The third gear of a servo carries nearly the full load to the output wheel, which has 25 teeth of module 0.55 at 22.5°, lies 9.2 mm away from 0 to 4.8 mm above this gear's lower end, and can lift by 0.2 mm. An 8-tooth pinion (module 0.4, 22.5°, shift +0.25) drives it from the other side, 7.2 mm away, between 4.8 and 8.1 mm up. It runs on a fixed 1.2 mm steel pin, stands on a 2.3 mm collar, and is kept down by a nose of the case, 2.3 mm across and widening to 3.6 mm, that ends 6.9 mm up; above the output wheel, the output shaft leaves it a radius of 6.0 mm. At stall it takes 32 N and gives 74 N, greased, and we make 20,000 a year.

What limits this gear is the room beside the output shaft. The centres call for 2 × 7.2 / 0.4 − 8 = 28 teeth, and with a shift of −0.25 the wheel is 11.8 mm across, 0.1 mm clear of the shaft.

Glass-filled nylon, moulded in one piece, has to carry 74 N at the small end. I give that pinion 8 teeth, a shift of +0.25 and a length of 5.1 mm, so the output wheel stays fully in mesh when it lifts. Its roots keep 1.1 mm of nylon around the bore. I estimate 75 MPa in them at stall, against 110 MPa at which the damp material breaks.

The wheel is 3 mm thick. A dish in its top, 7 mm across and 1.4 mm deep, lets the case's nose come down and hold the pin closer to the load, with 0.2 mm of float. It also brings the floor to 1.6 mm, near the rim's 1.5 mm, which helps the part shrink evenly.

The model, in CadQuery:

```python
"""Third gear."""

import math
import cadquery as cq


class Mesh:
    def __init__(self, module, pinion, wheel, centres, face, angle, shift, backlash):
        self.module = module
        self.pinion = pinion
        self.wheel = wheel
        self.centres = centres
        self.face = face
        self.angle = angle
        self.shift = shift  # the pinion's, in modules
        self.backlash = backlash


DECK_Z = 18
INNER_R = 0.3
RUN_PLAY = 0.03
MESH_1 = Mesh(0.3, 7, 41, 7.2, 0.8, 25, 0.35, 0.05)  # motor to first gear
MESH_2 = Mesh(0.25, 11, 46, 7.2, 1.5, 20, 0.5, 0.03)  # first to second
MESH_3 = Mesh(0.4, 8, 28, 7.2, 3, 22.5, 0.25, 0.02)  # second to third
MESH_4 = Mesh(0.55, 8, 25, 9.2, 4.8, 22.5, 0.25, 0.02)  # third to output
ROOT_GAP = 0.07
TIP_GAP = 0.15
GEAR_GAP = 0.3
FIRST_Z = DECK_Z + TIP_GAP
SECOND_Z = FIRST_Z + MESH_1.face + GEAR_GAP
THIRD_Z = OUTPUT_Z = SECOND_Z + MESH_2.face + GEAR_GAP
THIRD_WHEEL_Z = OUTPUT_Z + MESH_4.face + GEAR_GAP
GEARS_TOP_Z = THIRD_WHEEL_Z + MESH_3.face
PIN_D = 1.2
PIN_END = 0.1
THIRD_DISH_D = 7
THIRD_DISH = 1.4


def polar(r, degrees):
    return r * math.cos(math.radians(degrees)), r * math.sin(math.radians(degrees))


def involute(angle):
    return math.tan(angle) - angle


def tip_d(module, teeth, shift):
    return module * (teeth + 2 + 2 * shift)


def gear_outline(mesh, teeth, shift, backlash, first):
    """Involute teeth; each root is one arc, tangent to both flanks. One tooth points to the angle `first`."""
    module, alpha = mesh.module, math.radians(mesh.angle)
    base = module * teeth / 2 * math.cos(alpha)
    tip = tip_d(module, teeth, shift) / 2
    root = tip - 2 * module - ROOT_GAP

    def pressure(r):
        return math.acos(min(base / r, 1))

    def half(r):
        """Half a tooth's angle at that radius."""
        at_pitch = (math.pi / 2 + 2 * shift * math.tan(alpha) - backlash / module) / teeth
        return at_pitch + involute(alpha) - involute(pressure(r))

    foot = root  # rises to where the root's arc meets the flank
    for _ in range(20):
        gap = math.pi / teeth - half(foot)
        foot += root - foot * (math.cos(pressure(foot)) - math.sin(gap)) / math.cos(gap + pressure(foot))
    flank = [(r, math.degrees(half(r))) for r in (foot + (tip - foot) * k / 8 for k in range(9))]
    step, at_foot = 360 / teeth, flank[0][1]
    outline = cq.Workplane("XY").moveTo(*polar(foot, first - at_foot))
    for a in (first + k * step for k in range(teeth)):
        rising = [polar(r, a - angle) for r, angle in flank]
        falling = [polar(r, a + angle) for r, angle in reversed(flank)]
        outline = (
            outline.spline(rising)
            .threePointArc(polar(tip, a), falling[0])
            .spline(falling)
            .threePointArc(polar(root, a + step / 2), polar(foot, a + step - at_foot))
        )
    return outline.close()


def pinion_outline(mesh, toward):
    """A tooth points toward the wheel."""
    return gear_outline(mesh, mesh.pinion, mesh.shift, 0, toward)


def wheel_shift(mesh):
    """What makes up the centre distance."""
    alpha, teeth = math.radians(mesh.angle), (mesh.pinion + mesh.wheel) / 2
    working = math.acos(mesh.module * teeth * math.cos(alpha) / mesh.centres)
    return teeth * (involute(working) - involute(alpha)) / math.tan(alpha) - mesh.shift


def wheel_outline(mesh, toward):
    """A gap points toward the pinion; the wheel carries the backlash."""
    return gear_outline(mesh, mesh.wheel, wheel_shift(mesh), mesh.backlash, toward + 180 / mesh.wheel)


wheel, top = THIRD_WHEEL_Z - THIRD_Z, GEARS_TOP_Z - THIRD_Z
dish = (
    cq.Workplane("XY", origin=(0, 0, top - THIRD_DISH))
    .circle(THIRD_DISH_D / 2)
    .extrude(THIRD_DISH)
    .faces("<Z")
    .edges()
    .fillet(INNER_R)
)
gear = (
    pinion_outline(MESH_4, 0)
    .extrude(wheel)
    .union(wheel_outline(MESH_3, 180).extrude(MESH_3.face).translate((0, 0, wheel)))
    .cut(dish)
)
gear = gear.faces("<Z").workplane(origin=(0, 0, 0)).hole(PIN_D + RUN_PLAY)
gear = gear.faces("<Z").edges(cq.selectors.NearestToPointSelector((0, 0, 0))).chamfer(PIN_END)

result = gear
```
